- Closes a robot's hull, carries its fan and forms its deck. 60 a year; no costly tooling.
- Datum: hull centre on the seam, x forward, z up.
- Hull: 730 × 420 mm, corners cut 14 mm. Its 24 mm flange has M6 threads at x ±41, ±123, ±205, ±287 with y ±196, and at x ±351 with y ±64, ±149; M10 studs at (±323, ±168).
- A 2 mm rubber seal lies within 9 mm of the edge.
- Fan feet: M10 screws at x -291, -264, -188, y ±122, on a face at z = 72. Each foot brings 190 N m fore and aft.
- Hatch: 356 × 314 × 6.35 mm, centred at (134, 0), flush with the deck, 20 M4 screws 9 mm from its edge, own seal; 300 kg stands on it.
- Cables rise to z = 28. The fan's rim passes at z = 89.
- Spray, smoke.

The lid needs thick metal under the fan and hatch and thin metal elsewhere. A sand casting in A356 gives that from one pattern, which suits 60 a year; folded sheet would need welded pads.

The roof is 10 mm thick. Under the fan feet it grows to 30 mm, for M10 threads 19 mm deep. A foot's 190 N m over 103 mm between its end screws pulls less than 2 kN. Under the hatch a 15 mm collar leaves a 28 mm ledge round a 300 × 258 mm opening.

Fourteen pockets in the sloping border thin it from about 22 to 11 mm along their inner edges. Outer walls have 1.2° of draft and the hollow about 2°.

The rim is faced and given a rebate 9 mm wide and 1.6 mm deep. The seal is squeezed by 20% there, while the screws clamp metal on metal. Hatch seat, screw seats and threads are machined last.

The model, in FreeCAD:

```python
"""Lid. A sand casting with a pocketed bevel, a raised deck for the fan, and a seat for the hatch.

Here z is measured from the ground; the seam lies at 372.
"""

import math

import FreeCAD as App
import Part
from FreeCAD import Vector

GASKET_ROOM = 1.6
GROOVE_W = 7
PITCH = {3: 0.5, 4: 0.7, 5: 0.8, 6: 1, 8: 1.25, 10: 1.5, 12: 1.75, 16: 2}
CLEAR = {3: 3.4, 4: 4.5, 5: 5.5, 6: 6.6, 8: 9, 10: 11, 12: 13}
HULL_X, HULL_Y, HULL_CORNER = 365, 210, 14
SEAM_Z = 372
LID_Z, BEVEL_Z, BEVEL_TOP_Z, DECK_Z, BEVEL_RUN = SEAM_Z, 402, 438, 444, 50
LID_RIM, LID_REBATE, LID_ROOF_Z, LID_PAD_Z, LID_POCKET_Z, LID_NUT_Z = 24, 9, 438, 414, 420, 424  # widths of rim and rebate; heights of the hollow's slope (cut off at 434), pads, pocket floors and nut seats
LID_SCREWS = ([(82 * (k - 3.5), s * (HULL_Y - 14)) for k in range(8) for s in (-1, 1)]
              + [(s * (HULL_X - 14), y) for y in (-149, -64, 64, 149) for s in (-1, 1)])
LID_STUDS = [(a * (HULL_X - 42), b * (HULL_Y - 42)) for a in (-1, 1) for b in (-1, 1)]
LID_SEATS = [(LID_SCREWS, 6, 11, BEVEL_Z), (LID_STUDS, 10, 25, LID_NUT_Z)]  # places, thread, counterbore, its floor
HATCH_AT, HATCH, HATCH_PITCH, HATCH_EDGE = (134, 0), (356, 314), 58, 9
HATCH_SCREWS = ([(HATCH_PITCH * (k - 2.5), s * (HATCH[1] / 2 - HATCH_EDGE)) for k in range(6) for s in (-1, 1)]
                + [(s * (HATCH[0] / 2 - HATCH_EDGE), HATCH_PITCH * (k - 1.5)) for k in range(4) for s in (-1, 1)])
HATCH_OPENING, HATCH_SEAL, HATCH_COLLAR_Z, HATCH_TAP = (300, 258, 16), (316, 274, 24), 423, (4, 8.5)
FOOT_BOLTS = [(x, 122) for x in (-291, -264, -188)]
DECK_BOLTS, DECK_TAP = [(x, s * y) for x, y in FOOT_BOLTS for s in (-1, 1)], 19


def outline(corners, z):
    """A closed outline; a corner is (x, y)."""
    points = [Vector(x, y, z) for x, y in corners]
    return Part.makePolygon(points + points[:1])


def octagon(inset, corner=None):
    """The corners of the hull's plan, so far inside its skin."""
    x, y, c = HULL_X - inset, HULL_Y - inset, corner or HULL_CORNER - inset * (2 - math.sqrt(2))
    return [(c - x, -y), (x - c, -y), (x, c - y), (x, y - c), (x - c, y), (c - x, y), (-x, y - c), (-x, c - y)]


def spread(height, angle):
    """How far a drafted wall leans over its height."""
    return height * math.tan(math.radians(angle))


def rounded(length, width, radius, center):
    """A rectangle with rounded corners."""
    x, y = length / 2 - radius, width / 2 - radius
    arcs = [Part.makeCircle(radius, center + Vector(a * x, b * y, 0), Vector(0, 0, 1), start, start + 90)
            for a, b, start in ((1, 1, 0), (-1, 1, 90), (-1, -1, 180), (1, -1, 270))]
    sides = [Part.makeLine(arcs[i - 1].Vertexes[-1].Point, arcs[i].Vertexes[0].Point) for i in range(4)]
    return Part.Wire([edge for pair in zip(sides, arcs) for edge in pair])


def flared(length, width, radius, center, height, angle):
    """A rounded block that widens upwards."""
    d = spread(height, angle)
    return Part.makeLoft([rounded(length, width, radius, center),
                          rounded(length + 2 * d, width + 2 * d, radius + d, center + Vector(0, 0, height))], True, True)


def drill(piece, face, points, d, depth):
    """Holes down from a plane of the piece at hand."""
    return piece.cut([Part.makeCylinder(d / 2, depth, face + Vector(x, y, -depth)) for x, y in points])


def tap(piece, face, points, size, depth):
    """Blind tapped holes, drilled three pitches deeper."""
    piece = drill(piece, face, points, size, depth)
    return drill(piece, face, points, round(size - PITCH[size] + 0.01, 1), depth + 3 * PITCH[size])


def top(z):
    return Vector(0, 0, z)


def plan(inset, z):
    x, y = HULL_X - inset, HULL_Y - inset
    return outline([(-x, -y), (x, -y), (x, y), (-x, y)], z)


def before_hatch(z, margin, grow=0):
    """All that lies ahead of the hatch's rear edge."""
    x, y = HATCH_AT[0] - HATCH[0] / 2 - margin - grow, HULL_Y + grow
    return outline([(x, -y), (HULL_X + grow, -y), (HULL_X + grow, y), (x, y)], z)


def seal_band(size, breadth, center, height):
    """A gasket or its groove, from the length, width and corner radius of its middle line."""
    w, h, radius = size
    outer, inner = [Part.Face(rounded(w + b, h + b, radius + b / 2, center)).extrude(Vector(0, 0, height))
                    for b in (breadth, -breadth)]
    return outer.cut(inner)


HATCH_SEAT = Vector(*HATCH_AT, BEVEL_TOP_Z)


def lid_room():
    """The hollow under the lid, with a pad under each fan foot and a collar under the hatch"""
    room = Part.makeLoft([plan(LID_RIM - 0.3, LID_Z - 10), plan(LID_RIM + 0.7, BEVEL_Z - 7),
                          plan(LID_RIM + 48, LID_ROOF_Z)], True, True)
    d = spread(DECK_Z - LID_Z, 2)
    room = room.common(Part.makeLoft([
        outline(octagon(LID_RIM - 4, 62), LID_Z - 10),
        outline(octagon(LID_RIM - 4 + d, 62 - d * (2 - math.sqrt(2))), DECK_Z - 10)], True, True))
    for s in (-1, 1):
        room = room.cut(flared(2 * (HULL_X + FOOT_BOLTS[-1][0] + 16), 2 * (HULL_Y - FOOT_BOLTS[0][1] + 16), 12,
                               Vector(-HULL_X, s * HULL_Y, LID_PAD_Z), DECK_Z - LID_PAD_Z, 20))
    room = room.cut(Part.makeLoft([
        before_hatch(HATCH_COLLAR_Z, 4),
        before_hatch(DECK_Z, 4, spread(DECK_Z - HATCH_COLLAR_Z, 20))], True, True))
    return room.makeFillet(4, [e for e in room.Edges if e.CenterOfMass.z > LID_Z - 9])


machined = True

rise = BEVEL_TOP_Z - BEVEL_Z
part = Part.makeLoft([outline(octagon(0), LID_Z),
                      outline(octagon(spread(BEVEL_TOP_Z - LID_Z, 1.2)), BEVEL_TOP_Z)], True, True)
part = part.common(Part.makeLoft([plan(-BEVEL_RUN, BEVEL_Z - rise), plan(BEVEL_RUN, BEVEL_TOP_Z)], True, True))
deck = Part.makeLoft([plan(BEVEL_RUN + 3, BEVEL_TOP_Z),
                      plan(BEVEL_RUN + 3 + spread(DECK_Z - BEVEL_TOP_Z, 15), DECK_Z)], True, True)
part = part.fuse(deck).removeSplitter()
# the foot of the deck
part = part.makeFillet(2, [e for e in part.Edges
                           if abs(e.CenterOfMass.z - BEVEL_TOP_Z) < 0.01
                           and abs(e.CenterOfMass.x) < HULL_X - BEVEL_RUN - 2
                           and abs(e.CenterOfMass.y) < HULL_Y - BEVEL_RUN - 2])

places = [(168 * (k - 1.5), s * (HULL_Y - 28), 90, 24) for k in range(4) for s in (-1, 1)]
for y, length in ((-115, 52), (0, 72), (115, 52)):
    places += [(s * (HULL_X - 28), y, 24, length) for s in (-1, 1)]
pockets = []
for x, y, length, width in places:
    pocket = flared(length, width, 4, Vector(x, y, LID_POCKET_Z), BEVEL_TOP_Z - LID_POCKET_Z, 8)
    pockets.append(pocket.makeFillet(2, [e for e in pocket.Edges if e.CenterOfMass.z < LID_POCKET_Z + 1]))
part = part.cut(pockets)
part = part.cut(lid_room())
part = part.cut(flared(*HATCH_OPENING, Vector(*HATCH_AT, HATCH_COLLAR_Z), DECK_Z - HATCH_COLLAR_Z, 2))

if machined:
    part = part.cut(Part.Face(before_hatch(BEVEL_TOP_Z, 1)).extrude(Vector(0, 0, DECK_Z - BEVEL_TOP_Z)))
    part = part.removeSplitter()
    part = part.cut(seal_band(HATCH_SEAL, GROOVE_W, HATCH_SEAT - Vector(0, 0, GASKET_ROOM), GASKET_ROOM))
    part = tap(part, HATCH_SEAT, HATCH_SCREWS, *HATCH_TAP)
    outer, inner = [Part.Face(outline(octagon(inset), LID_Z)).extrude(Vector(0, 0, GASKET_ROOM))
                    for inset in (-1, LID_REBATE)]
    part = part.cut(outer.cut(inner))
    for points, size, seat, seat_z in LID_SEATS:
        part = drill(part, top(DECK_Z), points, CLEAR[size], DECK_Z - LID_Z)
        part = drill(part, top(DECK_Z), points, seat, DECK_Z - seat_z)
    part = tap(part, top(DECK_Z), DECK_BOLTS, 10, DECK_TAP)

result = part.removeSplitter()
Part.show(result)
```
